We need the lid for the battery bay in the belly of a small indoor robot. The owner may change the battery, but a child mustn't get at it without a tool.

Measure from the centre of the bay's mouth, which faces down, 7 mm above the floor. The opening is 38.4 mm wide and 72 mm long in a wall 1.6 mm thick, with outer corners of 2.6 mm radius. Bosses with pilot holes for 2 mm screws stand on the centre line, 40 mm ahead and 40 mm behind. The pack rests on the lid, level with the mouth. It is two round cells side by side, 37 mm wide in all and 19 mm high. A pair of thin leads runs along each lower corner, 15.5 mm off centre.

Pack and foam press down with about 5 N, and the robot can ground on the lid with 6 N. Keep everything 3 mm off the floor. 50,000 a year.

Floor clearance decides this part: with 7 mm available and 3 to be kept, lid and screw heads together may take 4. A flat ABS plate of 2 mm leaves room for heads of 1.7 mm, which end 3.3 mm off the floor.

The plate follows the bay's outer edge, 41.6 x 75.2 mm, and a tongue at each end reaches its screw. Held only there, it sees 5 N x 80 mm / 4 = 100 N mm at mid-length, or 3.6 MPa across its full width. If the robot grounds, the bay's walls support the plate all round.

Four ribs, 2.2 mm high, centre it sideways in the opening with 0.2 mm of play on each side. They stand in the corners beneath the round cells, outside the leads, so they cost no room. The lower edge is chamfered by 0.4 mm. A plain two-plate mould makes it, gated in a long side.

The part in CadQuery (millimetres):

```python
"""Battery cover, as it sits in the robot: -y is ahead, z = 0 is the bay's mouth with the plate below it, and the mouth's centre lies at y = 9.8."""

import cadquery as cq

DRAFT = 8  # degrees, of the ribs
WALL = 2
CLEAR = 2.3
CHASSIS_X = 20.8
CHASSIS_FRONT = -27.8
CHASSIS_BACK = 47.4
CHASSIS_WALL = 1.6
COVER_SCREWS = [(0, CHASSIS_FRONT - 2.4), (0, CHASSIS_BACK + 2.4)]

middle, length = (CHASSIS_FRONT + CHASSIS_BACK) / 2, CHASSIS_BACK - CHASSIS_FRONT
mouth = cq.Workplane("XY", origin=(0, middle, 0))

lugs = mouth.slot2D(COVER_SCREWS[1][1] - COVER_SCREWS[0][1] + 5.4, 5.4, 90).extrude(-WALL)
cover = (
    mouth.rect(2 * CHASSIS_X, length)
    .extrude(-WALL)
    .edges("|Z")
    .fillet(2.6)
    .union(lugs)
    .faces("<Z")
    .edges()
    .chamfer(0.4)
    .faces(">Z")
    .workplane(origin=(0, 0, 0))
    .pushPoints(COVER_SCREWS)
    .hole(CLEAR)
)

# ribs that centre the cover in the bay
ribs = (
    mouth.rarray(2 * (CHASSIS_X - CHASSIS_WALL - 0.9), 44, 2, 2)
    .rect(1.4, 14)
    .extrude(2.2, taper=DRAFT)
)

result = cover.union(ribs)
```
